- Carries one line of an encoder cable, supply or data, through the floor of a small plastic socket.
- Datum: underside of that floor, which is 2 mm thick and moulded round the contact.
- Above: the cable's plug takes a blade 0.6 mm wide and 0.4 mm thick, ending 6 mm above the datum.
- Below: a 0.55 mm insulated lead is soldered on, within 1.5 mm of the datum.
- Neighbours: two rows 1.8 mm apart, contacts 1.5 mm apart in each row, the rows offset by half of that. The blade's width lies across the rows.
- Up to 0.15 A at 5 V; data signals of a few volts.
- Plugging must not push it through or pull it out.
- 140,000 a year.

Small signals need a contact that does not tarnish, so the blade is gold plated over phosphor bronze. It is blanked flat from 0.4 mm strip, the blade's own thickness, and needs no bending.

Total length is 7.5 mm: 1.5 mm below the floor for the solder, 2 mm in the plastic and 4 mm free above it. Inside the floor the contact widens from 0.6 to 1 mm. This shoulder lies between 0.4 and 1.4 mm above the datum, with plastic both over and under it, so it locks the contact in both directions. It widens across the rows, and still leaves 0.8 mm between the shoulders of the two rows.

The last 0.6 mm of the blade narrows by 0.1 mm on each edge, with rounded corners, to lead it into the plug.

CAD program (FreeCAD, mm):

```python
"""Signal contact, drawn flat: Y runs up from the tail's lower end, and the underside of the socket's floor lies at y = 1.5."""

import math

import FreeCAD as App
import Part
from FreeCAD import Vector

SIGNAL_BLADE = (0.6, 0.4, 7.5, 0.6, 1.9)


def cornered(points):
    """A flat outline from (x, y, corner radius) points."""
    corners = [Vector(x, y, 0) for x, y, _ in points]
    arcs = []
    for i, (_, _, radius) in enumerate(points):
        corner = corners[i]
        back = (corners[i - 1] - corner).normalize()
        ahead = (corners[(i + 1) % len(corners)] - corner).normalize()
        half = back.getAngle(ahead) / 2
        setback = radius / math.tan(half)
        inward = (back + ahead).normalize()
        middle = corner + inward * (radius / math.sin(half) - radius)
        arcs.append((corner + back * setback, middle, corner + ahead * setback))

    edges = []
    for i, (start, middle, end) in enumerate(arcs):
        edges.append(Part.LineSegment(arcs[i - 1][2], start).toShape())
        edges.append(Part.Arc(start, middle, end).toShape())
    return Part.Face(Part.Wire(edges))


def blade_corners(blade):
    """A contact, flat: tail, a shoulder that the plastic grips, and a blade with a lead-in."""
    w, _, length, tail_w, tail_l = blade
    tail, grip = tail_w / 2, tail_w / 2 + 0.2
    side = [(tail, 0, tail_w / 4), (tail, tail_l, 0.05), (grip, tail_l + 0.2, 0.15), (grip, tail_l + 0.8, 0.15), (w / 2, tail_l + 1, 0.05), (w / 2, length - 0.6, 0.3), (w / 2 - 0.1, length, 0.15)]
    return side + [(-x, y, r) for x, y, r in reversed(side)]


blade = SIGNAL_BLADE

result = cornered(blade_corners(blade)).extrude(Vector(0, 0, blade[1]))
Part.show(result)
```
